Inside a breaker pole, this crank turns a shaft's swing into the lift of a contact. Take the shaft's centre as origin.

The shaft ends in a hexagon 17 across flats and 24 long, behind a Ø29 collar. It swings the crank 40° either side of level and brings up to 45 N m. A flat insulating rod, 8 thick and 26 wide with round ends, hangs on a Ø10 pin at radius 47, in a plane 12 from the collar. The rod points upward; at both ends of the swing its top leans 2° away from the shaft. It loads the pin with up to 1.3 kN.

Room: the crank turns in an upright bore, Ø114.5 at the shaft's height, whose axis lies 40 from the shaft, on the pin's side. During assembly it passes a bar whose face is 13 from the rod's middle plane.

Dry SF6, no lubrication later. 1800 a year.

The rod should pull in the middle of the crank, or it would twist the arm and tilt the hub on its hexagon, so the arm is a fork. I mill it from C45, 24 thick, which fills the hexagon's length and passes the bar with 1 mm to spare.

The slot is 8.4 wide and leaves two tines of 7.8. It runs in to 19 mm from the shaft's centre. With the crank at its lowest, rod and arm close to about 52°, and the rod's edge would strike the floor of a shallower slot; one that ended at 20 mm would clear by only 0.1 mm. Tolerances of ±0.2 mm on the rod's width and the slot's depth would use that up; this one leaves 0.8 mm. The pin bears 1.3 kN on 2 × 7.8 × 10 mm, only 8 MPa.

The hub has a 15 mm radius, as much as the bore allows with about 1 mm left. That keeps 5 mm of steel outside the hexagon's corners. The hexagon is broached, which takes 45 N m without a key. A tapped M6 hole in the hub takes a set screw against one flat, to keep the crank from creeping along the shaft. The tip's radius is 11.

CAD program (build123d, mm):

```python
"""Inner crank."""

from math import acos, atan2, cos, degrees, radians, sin
from build123d import *

O = Vector(0, 0)


def polar(radius, angle, about=O):
    return about + Vector(radius * cos(radians(angle)), radius * sin(radians(angle)))


def heading(a, b):
    return degrees(atan2(b.Y - a.Y, b.X - a.X))


def thick(span):
    return span[1] - span[0]


def mid(span):
    return (span[0] + span[1]) / 2


FLOAT = 0.2
POLE_HEX = 17
CRANK_R = 47
CRANK_W = 24
CRANK_ENDS = (15, 11)
ROD_T = 8
ROD_PIN = 10
CRANK_FORK = 19
DOWN = (Align.CENTER, Align.CENTER, Align.MAX)


def holes(places, diameter):
    with Locations(*places):
        Circle(diameter / 2, mode=Mode.SUBTRACT)


def arm(a, radius_a, b, radius_b, mode=Mode.ADD):
    """Two round ends and the tangents between them."""
    way, spread = heading(a, b), degrees(acos((radius_a - radius_b) / (b - a).length))
    left_a, right_a, left_b, right_b = [polar(r, way + s * spread, p) for p, r in ((a, radius_a), (b, radius_b)) for s in (1, -1)]
    add(Face(Wire([Edge.make_three_point_arc(left_a, polar(radius_a, way + 180, a), right_a), Edge.make_line(right_a, right_b),
                   Edge.make_three_point_arc(right_b, polar(radius_b, way, b), left_b), Edge.make_line(left_b, left_a)])), mode=mode)


def hexagon(across_flats, angle=0, mode=Mode.ADD):
    RegularPolygon(across_flats / 2, 6, major_radius=False, rotation=angle, mode=mode)


def drill(plane, places, diameter, depth=None, point=False):
    """Holes into a plane against its normal: through both ways, or to a depth, flat or with the drill's point."""
    with Locations(*[plane.location * Pos(Vector(*p)) for p in places]):
        if depth is None:
            Cylinder(diameter / 2, 2000, mode=Mode.SUBTRACT)
        else:
            Cylinder(diameter / 2, depth, align=DOWN, mode=Mode.SUBTRACT)
            if point:
                with Locations((0, 0, -depth)):
                    Cone(0, diameter / 2, 0.3 * diameter, align=DOWN, mode=Mode.SUBTRACT)


def block(x, y, z, mode=Mode.ADD):
    with Locations((mid(x), mid(y), mid(z))):
        Box(abs(thick(x)), abs(thick(y)), abs(thick(z)), mode=mode)


def both(half):
    return -half, half


with BuildPart() as piece:
    with BuildSketch():
        arm(O, CRANK_ENDS[0], Vector(CRANK_R, 0), CRANK_ENDS[1])
        hexagon(POLE_HEX, mode=Mode.SUBTRACT)
        holes([(CRANK_R, 0)], ROD_PIN)
    extrude(amount=CRANK_W / 2, both=True)
    block((CRANK_FORK, 2 * CRANK_R), both(CRANK_R), both(ROD_T / 2 + FLOAT), Mode.SUBTRACT)
    drill(Plane.XZ.offset(CRANK_R), [O], 6, CRANK_R)

result = piece.part
```
